We need the part that guides and locks the height-adjustable quill of a finger joint shaper's cutter spindle. Heights are from the deck's top, at the lift's zero setting.

- Quill: 119.96 mm across, from 5 to 244.5 mm. It travels 35 mm down and 25 mm up.
- Deck: 20 mm thick, with a 140 mm hole on the axis and four 13.5 mm holes on a 160 mm square.
- Carrier: 50 mm wide, 97 to 153 mm high. It sticks out of the quill's rear, and must stop the quill from turning.
- At 205 mm: a 120 x 130 x 7 mm wiper, and the hood's floor with 6.6 mm holes 63 mm either side and 66 and 88 mm behind the axis.
- Lock: an M12 hand lever with a 40 mm stud.
- Room: a gear case starts 107 mm behind the axis.

The cutters push sideways with 340 N, at up to 366 mm. The shop is dusty; the quill is lubricated in place. We build 150 a year.

One iron sand casting joins barrel, foot, clamping lug and hood ledge, and 150 a year pays for the pattern. It is stress relieved before boring.

The barrel has 18 mm of wall round a 120 mm bore. With the quill fully up, 165 mm of it is still guided. The foot sees 340 N x 0.366 m = 124 N m, spread over four M12 threads on the 160 mm square. An 8 mm spigot centres it in the deck.

The quill has 0.04 mm of play, which the lever must take out. A 3 mm slit through the right side lets it close the barrel. At the bore the slit ends 96 mm above the deck, so below the rear window, which starts at 60 mm, the barrel stays a closed ring.

The rear window is 50.2 mm wide, which guides the carrier within 0.1 mm a side. Its 120 mm height leaves 2 mm beyond each end of the travel. The grease nipple sits at 50 mm, where it always faces the quill, whose lower end rises only to 30 mm.

CAD program (build123d, mm):

```python
"""Spindle housing."""

import math
from build123d import *

DRAFT = 1.2
CAST_FILLET = 4
CAST_STOCK = 3
GREASE_DEPTH = 8
LIFT = (-35, 25)
QUILL_D = 120
HOUSING_D, HOUSING_H, HOUSING_FLANGE, HOUSING_FLANGE_T, HOUSING_HOLES, HOUSING_PILOT = 156, 205, 200, 22, 160, 140
LOCK_AT, LOCK_LUG, LOCK_BOSS = (92, 160), 44, 32
SLIT_W, SLIT_SAW, SLIT_AT, PILOT_H, HOUSING_NIPPLE_Z, SPOT_FACE = 3, 125, (121, 110), 8, 50, 2
WIPER_D = 130
WIPER_SEAT = 7
LEDGE_W, LEDGE_Y, LEDGE_T = 150, 100, 14  # on the housing, under the hood
CARRIER_W = 50
CARRIER_Z = (97, 153)
CARRIER_GAP = 2
CLEAR = {4: 4.5, 5: 5.5, 6: 6.6, 8: 9, 10: 11, 12: 13.5}
RIGHT = (1, 0, 0)
BACK = (0, 1, 0)
FRONT = (0, -1, 0)
UP = (0, 0, 1)
DOWN = (0, 0, -1)
CUT = Mode.SUBTRACT
STANDING = (Align.CENTER, Align.CENTER, Align.MIN)


def span(size, middle=0):
    return middle - size / 2, middle + size / 2


def grid(xs, ys, zs):
    """Every point of these coordinates, each a number or several."""
    xs, ys, zs = (v if isinstance(v, (tuple, list)) else (v,) for v in (xs, ys, zs))
    return [(x, y, z) for x in xs for y in ys for z in zs]


def facing(point, way, across=None):
    """A place whose z points along way, and whose x along across."""
    return Plane(origin=point, z_dir=way, x_dir=across or (BACK if way[0] else RIGHT)).location


HOOD_AT = span(LEDGE_W - 24), (LEDGE_Y - 34, LEDGE_Y - 12)


def block(xs, ys, zs, mode=Mode.ADD):
    with Locations((min(xs), min(ys), min(zs))):
        Box(*(abs(b - a) for a, b in (xs, ys, zs)), align=Align.MIN, mode=mode)


def bosses(points, way, d, length, mode=Mode.ADD):
    with Locations(*[facing(p, way) for p in points]):
        Cylinder(d / 2, length, align=STANDING, mode=mode)


def holes(points, way, d, depth):
    bosses(points, way, d, depth, CUT)


def grease_way(point, way, length):
    """A nipple's thread, and the passage behind it."""
    holes([point], way, 6, GREASE_DEPTH)
    holes([point], way, 5, length)


def prism(plane, outline, amount, mode=Mode.ADD):
    with BuildSketch(plane) as sketch:
        Polygon(*outline, align=None)
    extrude(sketch.sketch, amount=amount, dir=plane.z_dir, mode=mode)


def slab(plane, us, vs, radius, amount, mode=Mode.ADD, taper=0):
    """A rectangle with round corners, extruded."""
    with BuildSketch(plane) as sketch:
        with Locations((sum(us) / 2, sum(vs) / 2)):
            RectangleRounded(us[1] - us[0], vs[1] - vs[0], radius)
    extrude(sketch.sketch, amount=amount, taper=taper, mode=mode)


def turned(profile, mode=Mode.ADD):
    """A profile of (diameter, z), revolved about z."""
    with BuildSketch(Plane.XZ) as sketch:
        Polygon(*[(d / 2, z) for d, z in profile], align=None)
    revolve(sketch.sketch, Axis.Z, mode=mode)


def slots(plane, points, length, width, amount, turn=0, mode=CUT):
    with BuildSketch(plane) as sketch:
        with Locations(*points):
            SlotOverall(length, width, rotation=turn)
    extrude(sketch.sketch, amount=amount, mode=mode)


def spindle_housing_casting():
    """Parted through the axis, with stock on both ends and on the clamping lug; its bore is cored."""
    low, high, lean = -PILOT_H - CAST_STOCK, HOUSING_H + CAST_STOCK, math.tan(math.radians(DRAFT)) * HOUSING_FLANGE / 2
    ends = [(-HOUSING_FLANGE, low + lean), (0, low - lean), (HOUSING_FLANGE, low + lean), (HOUSING_FLANGE, high - lean), (0, high + lean), (-HOUSING_FLANGE, high - lean)]
    wings = [(span(HOUSING_FLANGE + 2 * lean), (-CAST_STOCK - lean, HOUSING_FLANGE_T + lean), 4, span(HOUSING_FLANGE)),  # flange
             ((QUILL_D / 2, LOCK_AT[0] + LOCK_BOSS / 2), span(LOCK_BOSS, LOCK_AT[1]), 10, span(LOCK_LUG + 4)),  # lug
             (span(LEDGE_W), (HOUSING_H - LEDGE_T - lean, high + 15), 6, (-LEDGE_Y,))]  # ledge
    with BuildPart() as casting:
        with Locations(Location((0, 0, low - 15), (0, 0, -45))):
            Cylinder(HOUSING_D / 2, high - low + 40, align=STANDING)
        for xs, zs, radius, depths in wings:
            for depth in depths:
                slab(Plane.XZ, xs, zs, radius, depth, taper=DRAFT)
        barrel = casting.faces().filter_by(GeomType.CYLINDER).sort_by(SortBy.AREA)[-2:]  # under and over the flange
        roots = [edge for face in casting.faces() if face not in barrel for edge in face.edges() if not edge.is_closed]
        fillet([edge for edge in barrel.edges() if edge in roots], CAST_FILLET)
        prism(Plane.YZ.offset(-HOUSING_FLANGE), ends, 2 * HOUSING_FLANGE, Mode.INTERSECT)
    return casting.part


def housing_window():
    """It guides the carrier, and so keeps the quill from turning."""
    return span(CARRIER_W + 0.2), (CARRIER_Z[0] + LIFT[0] - CARRIER_GAP, CARRIER_Z[1] + LIFT[1] + CARRIER_GAP)


def window_reliefs():
    (left, right), (low, high) = housing_window()
    return grid((left + 3, right - 3), HOUSING_D / 2, (low + 3, high - 3))


casting = spindle_housing_casting()
with BuildPart() as housing:
    add(casting)
    turned([(QUILL_D, -PILOT_H), (HOUSING_PILOT - 2, -PILOT_H), (HOUSING_PILOT - 0.1, 2 - PILOT_H), (HOUSING_PILOT - 0.1, 0), (2 * HOUSING_FLANGE, 0),
            (2 * HOUSING_FLANGE, HOUSING_H), (QUILL_D, HOUSING_H)], Mode.INTERSECT)
    slots(Plane.XZ.offset(-SLIT_W / 2), [(SLIT_AT[0], HOUSING_H)], 2 * (HOUSING_H - SLIT_AT[1]) + SLIT_SAW, SLIT_SAW, SLIT_W, 90)  # clamping slit
    holes([(LOCK_AT[0], LOCK_LUG / 2, LOCK_AT[1])], BACK, 22, LOCK_LUG)
    holes([(LOCK_AT[0], 0, LOCK_AT[1])], BACK, CLEAR[12], LOCK_LUG)
    holes([(LOCK_AT[0], 0, LOCK_AT[1])], FRONT, 12, LOCK_LUG)
    block(housing_window()[0], (0, HOUSING_D), housing_window()[1], CUT)
    holes(window_reliefs(), FRONT, 10, HOUSING_D / 2)
    holes([(0, 0, HOUSING_H)], DOWN, WIPER_D, WIPER_SEAT)
    holes(grid(*HOOD_AT, HOUSING_H), DOWN, 6, LEDGE_T + 3)
    holes(grid(span(HOUSING_HOLES), span(HOUSING_HOLES), 0), UP, 12, HOUSING_FLANGE_T + 3)
    grease_way((SPOT_FACE - HOUSING_D / 2, 0, HOUSING_NIPPLE_Z), RIGHT, HOUSING_D / 4)
    holes([(-HOUSING_D / 2, 0, HOUSING_NIPPLE_Z)], RIGHT, 12, SPOT_FACE)

result = housing.part
```
